A 13 W lamp board in a drone must pass its heat to an aluminium housing while staying electrically insulated from it at 14.8 V. The part between them fills a gap of 1.5 mm, set by four bosses 5.4 mm across at x = ±13, y = ±10 from the board's centre. Screws in these bosses draw the board up and can spare about 150 N for squeezing. The housing's face is flat to x = ±25.3. Two legs 7 mm across stand at x = ±12, y = -23. The board starts to dim its light at 55 °C, so every kelvin across the gap costs brightness. Assembly is by hand from below, and the part should stay on the board meanwhile. 3,000 a year.

Paste can't fill 1.5 mm reliably, and a hard sheet would touch only at its high spots. A soft, filled silicone pad does fill the gap, insulates, and sticks to the board by its own tack. It is cut from strip on a steel-rule die, with punches for the holes.

I make it 2 mm thick, so the bosses squeeze it by a quarter and it stays in contact if the faces aren't quite parallel. 150 N over its 1,740 mm² is 86 kPa, so the grade must be very soft.

Its size is about the largest rectangle that fits when centred on the bosses: 50 mm across the flat face, and 38 mm the other way, which clears the two legs by 0.5 mm as the pad is laid. Silicone keeps its volume, so the squeezed pad spreads by nearly 3 mm at its outer edges and touches the legs. That does no harm: they are part of the housing, and the pad is soft and insulates there too. With a filler of 3 W/m K, all 13 W would cross it at about 4 K.

The four holes are 7 mm, 0.8 mm clear of the bosses all round, so a pad laid on by hand doesn't get caught under a boss. The corners are rounded to 2 mm.

CAD program (build123d, mm):

```python
"""Thermal pad. Very soft and tacky on both faces; it also insulates the lamp board's back from the housing. Four screws squeeze it by a quarter, with about 150 N."""

from build123d import *

BOARD_CORNER = 2
BOARD_SCREWS_AT = (26, 20)
THERMAL_PAD, THERMAL_T, THERMAL_HOLE = (50, 38), 2, 7  # squeezed to the 1.5 that the bosses leave


def corners(width, length):
    return [(sx * width / 2, sy * length / 2) for sx, sy in ((1, -1), (1, 1), (-1, 1), (-1, -1))]


BOARD_SCREWS = corners(*BOARD_SCREWS_AT)

with BuildPart() as pad:
    with BuildSketch():
        RectangleRounded(*THERMAL_PAD, BOARD_CORNER)
        with Locations(*BOARD_SCREWS):
            Circle(THERMAL_HOLE / 2, mode=Mode.SUBTRACT)
    extrude(amount=THERMAL_T)

result = pad.part
```
